Two cables, 3.5 and 4.5 mm thick, run side by side down a robot's upper arm and past its elbow, which bends 90°; they need a smooth path there and must never touch the bevel wheel beside them. With the elbow axis as x and z up the arm, they lie between x = −6 and 2 in front of a flat metal face at y = −15.5, which has a sharp lower edge at z = 5.5 and M3 threads at x = 11, z = 27 and 38. Below that edge they run back under the elbow's axle, toward +y; the forearm bends toward −y. A cable clip fills x = −14.5 to 3 above z = 34; the wheel's teeth start at x = 6.3 and reach 20.4 mm radius round an 8 mm axle. Forces are only those of the cables, under a fabric cover, and 40 are needed yearly.

Three surfaces have to come together here: a flat apron, a rounded edge and a shield. In sintered PA12 they are one piece and light, with no tool to pay for. The surface comes out of the powder grainy, so the guard is tumbled to make it smooth to the cables.

The apron is 1.5 mm thick and lies on the metal face. Below the sharp edge it runs on into a nose of 22.5 mm outer radius, so the straightening elbow draws the cables onto a curve and not onto a corner. That radius is 5 times the thicker cable's diameter, the least that cables that flex all the time usually need; a nose of 15 mm would give only 3.3 times.

The fin stands between x = 2.5 and 5: half a millimetre from the cables and 1.3 mm from the teeth. Its 22.5 mm radius covers the wheel's tips by 2 mm, and a slot 10 mm wide, open at the top, clears the axle. The fin's top edge is at z = 5.3, so a round 10 mm hole would leave only 0.3 mm of plastic above it, too thin to sinter whole. The apron's upper corner is cut away for the clip, which leaves a tab with two 3.4 mm holes for the screws.

The model, in FreeCAD:

```python
"""Elbow guard. The leads run down its apron and round its nose, clear of the metal's sharp lower edge; its fin keeps them from the bevel wheel."""

import math
import FreeCAD as App
import Part
from FreeCAD import Vector

X = Vector(1, 0, 0)
Y = Vector(0, 1, 0)
CLEARANCE = {2: 2.4, 2.5: 2.9, 3: 3.4, 4: 4.5, 5: 5.5, 6: 6.6, 8: 9, 10: 11}


def polar(radius, angle):
    return radius * math.cos(math.radians(angle)), radius * math.sin(math.radians(angle))


def on_y(y, points):
    return [Vector(a, y, b) for a, b in points]


def on_x(x, points):
    return [Vector(x, a, b) for a, b in points]


def drill(shape, points, way, d, depth):
    """Holes in the face that looks along way."""
    return shape.cut([Part.makeCylinder(d / 2, depth, p, way * -1) for p in points])


def sector(inner, outer, middle, half):
    """Part of a ring, as a face with y and z."""
    angles = (middle - half, middle, middle + half)
    a, b, c = on_x(0, [polar(inner, angle) for angle in angles])
    d, e, f = on_x(0, [polar(outer, angle) for angle in angles])
    edges = [
        Part.Arc(a, b, c).toShape(),
        Part.makeLine(c, f),
        Part.Arc(f, e, d).toShape(),
        Part.makeLine(d, a),
    ]
    return Part.Face(Part.Wire(edges))


MOTOR_FLOOR = 3
ELBOW_MOTOR_UP, MOUNT_H = 25, 20  # the elbow motor's face above the elbow's axis, and the height of the metal block that holds it
MOUNT_BOTTOM = ELBOW_MOTOR_UP - MOTOR_FLOOR
MOUNT_HALF = 15.5
GUARD_SCREWS = on_y(-MOUNT_HALF, [(11, MOUNT_BOTTOM + z) for z in (5, 16)])
GUARD_T, GUARD_NOSE_R, GUARD_FIN, GUARD_FIN_R = 1.5, 22.5, (2.5, 5), 22.5  # the nose's radius is 5 diameters of the thicker cable
CAGE_X = (-14.4, 5.3)
CAGE_BOTTOM = 5.5

front, left = -MOUNT_HALF - GUARD_T, CAGE_X[0] + 0.4

low, band, top = MOUNT_BOTTOM + 1, MOUNT_BOTTOM + 8, MOUNT_BOTTOM + MOUNT_H
outline = on_y(-MOUNT_HALF, [(left, CAGE_BOTTOM), (GUARD_FIN[1], CAGE_BOTTOM), (GUARD_FIN[1], low), (15, low), (15, top), (6, top), (6, band), (left, band)])
apron = Part.Face(Part.makePolygon(outline + outline[:1])).extrude(Y * -GUARD_T)

nose = sector(GUARD_NOSE_R - GUARD_T, GUARD_NOSE_R, 200, 20)
nose.translate(Vector(left, front + GUARD_NOSE_R, CAGE_BOTTOM))
nose = nose.extrude(X * (GUARD_FIN[1] - left))

root = front + GUARD_T / 2  # the fin starts inside the apron's thickness
fin_top, back, axle_r = CAGE_BOTTOM - 0.2, 9, 5
rim = on_x(GUARD_FIN[0], [
    (root, math.sqrt(GUARD_FIN_R**2 - root**2)),
    polar(GUARD_FIN_R, 225),
    (back, -math.sqrt(GUARD_FIN_R**2 - back**2)),
])
# for the axle; it runs out at the fin's top edge
slot = on_x(GUARD_FIN[0], [(axle_r, 0), (0, -axle_r), (-axle_r, 0)])
behind = on_x(GUARD_FIN[0], [(back, fin_top), (axle_r, fin_top)])
ahead = on_x(GUARD_FIN[0], [(-axle_r, fin_top), (root, fin_top)])
fin_edges = [
    Part.Arc(*rim).toShape(),
    Part.makeLine(rim[2], behind[0]),
    Part.makeLine(behind[0], behind[1]),
    Part.makeLine(behind[1], slot[0]),
    Part.Arc(*slot).toShape(),
    Part.makeLine(slot[2], ahead[0]),
    Part.makeLine(ahead[0], ahead[1]),
    Part.makeLine(ahead[1], rim[0]),
]
fin = Part.Face(Part.Wire(fin_edges)).extrude(X * (GUARD_FIN[1] - GUARD_FIN[0]))

guard = apron.fuse([nose, fin]).removeSplitter()
guard = drill(guard, GUARD_SCREWS, Y, CLEARANCE[3], GUARD_T)

result = guard
Part.show(result)
```
